- Carries one hoe tine; a spring holds it on a stop until a stone swings it up 20°. Datum: centre of a 30 mm square bar above; y rearward, z up, in mm.
- Pivot at (-45, -60), in a bushed boss of 36 diameter, between plates 44 apart.
- Stop bolt from above at y -90, end at z -38: about 6 kN.
- Spring: 10 mm wire eye, hooked on at (356, -120), pulling forward to (-45, -190) with 2.0 kN, almost 3.0 kN when tripped.
- The shank's clamping plate, 80 × 68, has its front face at y 430, centred at z -60.
- Share 400 below the arm, up to 1.9 kN rearward.
- At 20° the arm may rest on the bar.
- 80 a year.

The share's pull bends the arm most at the clamp: 1.9 kN × 0.4 m = 760 Nm. A plate 44 mm deep and 20 mm thick has 6.45 cm³ there, so the stress is 118 MPa. That suits S355, and one laser-cut plate can carry every other feature.

Round the pivot it swells to a 60 mm disc, which keeps 12 mm of metal about the boss. Ahead of it a short tail runs under the stop bolt, with its top edge at -38 so that the arm lies level. The spring presses that tail upward.

The spring hangs on a small tab below the arm. A 12 mm notch, open to the rear, lets the eye be hooked in without a pin, and the pull holds it there. 16 mm of metal stands ahead of the notch. The top edge is straight, so when tripped it meets the bar at just under 20°. The clamping plate is welded to the square-cut end.

CAD program (CadQuery, mm):

```python
"""Tine arm, drawn flat about the bar's centre: X runs rearward (the brief's y), Y up (its z), and the thickness from 0 along Z."""

import cadquery as cq

TINE_L = 445
TINE_H = 44
TINE_T = 20
TINE_TAIL = -115
TINE_BOSS_D = 36
TINE_PIVOT = (-45, -60)
TINE_HOOK = (356, -120)
HOOK_NOTCH = 12
JAW_T = 15


def outline(*points):
    """A plate through (x, y) or (x, y, corner radius)."""
    plate = cq.Workplane("XY").polyline([p[:2] for p in points]).close().extrude(TINE_T)
    for x, y, r in [p for p in points if len(p) > 2]:
        plate = plate.edges(cq.selectors.NearestToPointSelector((x, y, TINE_T / 2))).fillet(r)
    return plate


TINE_TOP = TINE_PIVOT[1] + TINE_H / 2

(y, z), under, end = TINE_HOOK, TINE_TOP - TINE_H, TINE_L - JAW_T
arm = outline((TINE_TAIL, TINE_TOP, 4), (end, TINE_TOP), (end, under), (y, under, 8), (y, z - 18, 6), (y - 22, z - 18, 6), (y - 22, under, 10),
              (TINE_PIVOT[0], under), (TINE_TAIL, TINE_TOP - 20, 6))
arm = arm.union(cq.Workplane("XY").moveTo(*TINE_PIVOT).circle(TINE_BOSS_D / 2 + 12).extrude(TINE_T))
for d, point in ((TINE_BOSS_D, TINE_PIVOT), (HOOK_NOTCH, TINE_HOOK)):
    arm = arm.cut(cq.Workplane("XY").moveTo(*point).circle(d / 2).extrude(TINE_T))

result = arm
```
